- Rear end of a drone's cargo box. Cartons are loaded through it, and the latch for the floor doors hangs on it. 40 a year.
- Datum: middle of the outer face, at the level of the closed doors' undersides. Left and right are seen from outside.
- Carton: 320 mm long, 220 wide, 170 high, put in lengthwise by hand. A sill inside rises to 47 mm.
- Hatch panel: covers from 134 mm left to 125.5 mm right, and from 40 to 280 mm up. Its hinges take 3.2 mm rivets 135.5 mm right, at 77, 103, 217 and 243 mm up.
- Door latch: two M4 screws, 12 mm left and 34 mm right, 14 mm up, put in from outside. It pulls down with 180 N.
- Side walls: inner faces at ±157 mm, riveted 11 mm behind the datum face at 30, 108, 186 and 264 mm up.
- Roof: underside 297 mm up, riveted 11 mm behind the datum face at ±90 mm.
- Floor doors: their tops lie 1 mm up when closed. A foam seal, 11 to 19 mm behind the datum face, is squeezed to 2.1 mm between them and this wall's underside.
- Showers, salt air.

Most of this wall is a hole, so what remains must be stiff. I make it a shallow pan of 1 mm 5052: laser-cut, with all four edges folded 20 mm inward, then powder coated. The flanges stiffen the narrow frame and also take the rivets of sides and roof. A coat of 0.06 mm would narrow the 3.3 mm rivet holes to 3.18 mm, too tight for 3.2 mm rivets, so they are plugged for coating. The latch's nuts are pressed in before it, and their threads plugged.

The opening is 250 × 222 mm. The carton passes with 15 mm on either side for fingers and 52 mm in height, which lets it be lifted over the sill. The lower edge lies 49 mm up, just above that sill. The corners have 8 mm radii, which spare hands and avoid cracks. But the 1 mm edge all round the opening, left as the laser cuts it, would be sharp and could cut the hands that load the carton: it is rounded by 0.3 mm on both faces, while the sheet is still flat. The hatch panel overlaps the opening by 9 mm at top, bottom and left.

The latch's screws come from outside, where nobody can hold a nut behind. Their holes are therefore 5.4 mm, for clinch nuts. They sit low in the 46 mm band under the opening, close to the bottom flange.

CAD program (CadQuery, mm):

```python
"""Rear wall."""

import math

import cadquery as cq

CLINCH = {3: (4.2, 6.3, 1.5), 4: (5.4, 7.9, 2), 5: (6.4, 8.7, 2)}  # self-clinching nuts: hole, body, height
RIVET_HOLE = 3.3
BOX_L, BOX_W, BOX_H, BOX_T = 454, 316, 298, 1
WALL_FLANGE, WALL_RIVET_X, WALL_RIVET_ZS, WALL_RIVET_Y = 20, 216, (30, 108, 186, 264), 90
HINGE_KNUCKLE = 4.2
HINGE_HOLE = (7.5, 13)
HINGE_Z = BOX_T + HINGE_KNUCKLE / 2
LATCH_DROP = 20
LATCH_SCREW_YS = (-12, 34)
LATCH_SCREW_Z = 34
HATCH_OPENING = (250, 222)
OPENING_EDGE = 0.3  # rounding on both faces, which spares the hands that load the carton
HATCH_Z = 160
HATCH_HINGE_Z = 70
HATCH_AXIS_Y = HATCH_OPENING[0] / 2 + 3
SIDES = (1, -1)


def flange(start, out, up, length, height, t):
    """A square bend of inside radius t with its leg. It begins at start on the sheet's outer face and runs along out x up."""
    normal = cq.Vector(*out).cross(cq.Vector(*up))
    c = math.sqrt(0.5)
    return (
        cq.Workplane(cq.Plane(origin=start, xDir=out, normal=normal))
        .moveTo(0, 0)
        .threePointArc((2 * t * c, 2 * t * (1 - c)), (2 * t, 2 * t))
        .lineTo(2 * t, height)
        .lineTo(t, height)
        .lineTo(t, 2 * t)
        .threePointArc((t * c, t * (2 - c)), (0, t))
        .close()
        .extrude(length / 2, both=True)
    )


HATCH_HINGE_HOLES = [HATCH_Z + s * HATCH_HINGE_Z + u * HINGE_HOLE[1] for s in SIDES for u in SIDES]


def end_wall(holes):
    """Its outer face lies on x = 0 and its four flanges point into the box. Holes are (y, z, diameter)."""
    t, half, low, high = BOX_T, BOX_W / 2 - BOX_T, HINGE_Z, BOX_H - BOX_T
    middle, rivet_x = (low + high) / 2, BOX_L / 2 - WALL_RIVET_X
    wall = cq.Workplane("YZ").center(0, middle).rect(2 * half - 4 * t, high - low - 4 * t).extrude(t)
    for y, z, d in holes:
        wall = wall.cut(cq.Workplane("YZ").center(y, z).circle(d / 2).extrude(t))
    for s in SIDES:
        wall = wall.union(flange((0, s * (half - 2 * t), middle), (0, s, 0), (1, 0, 0), high - low - 8 * t, WALL_FLANGE, t))
        wall = wall.union(flange((0, 0, middle + s * ((high - low) / 2 - 2 * t)), (0, 0, s), (1, 0, 0), 2 * half - 8 * t, WALL_FLANGE, t))
    side_rivets = (
        cq.Workplane("XZ")
        .pushPoints([(rivet_x, z) for z in WALL_RIVET_ZS])
        .circle(RIVET_HOLE / 2)
        .extrude(BOX_W / 2, both=True)
    )
    top_rivets = (
        cq.Workplane("XY", origin=(0, 0, high))
        .pushPoints([(rivet_x, s * WALL_RIVET_Y) for s in SIDES])
        .circle(RIVET_HOLE / 2)
        .extrude(-2 * t)
    )
    return wall.cut(side_rivets).cut(top_rivets)


latch = [(-y, LATCH_SCREW_Z - LATCH_DROP, CLINCH[4][0]) for y in LATCH_SCREW_YS]
hinges = [(-HATCH_AXIS_Y - HINGE_HOLE[0], z, RIVET_HOLE) for z in HATCH_HINGE_HOLES]
opening = cq.Workplane("YZ").center(0, HATCH_Z).rect(*HATCH_OPENING).extrude(BOX_T).edges("|X").fillet(8)
rim = cq.selectors.BoxSelector(
    (-1, -HATCH_OPENING[0] / 2 - 1, HATCH_Z - HATCH_OPENING[1] / 2 - 1),
    (BOX_T + 1, HATCH_OPENING[0] / 2 + 1, HATCH_Z + HATCH_OPENING[1] / 2 + 1),
)
wall = end_wall(latch + hinges).cut(opening).edges(rim).edges("not |X").fillet(OPENING_EDGE)

result = wall
```
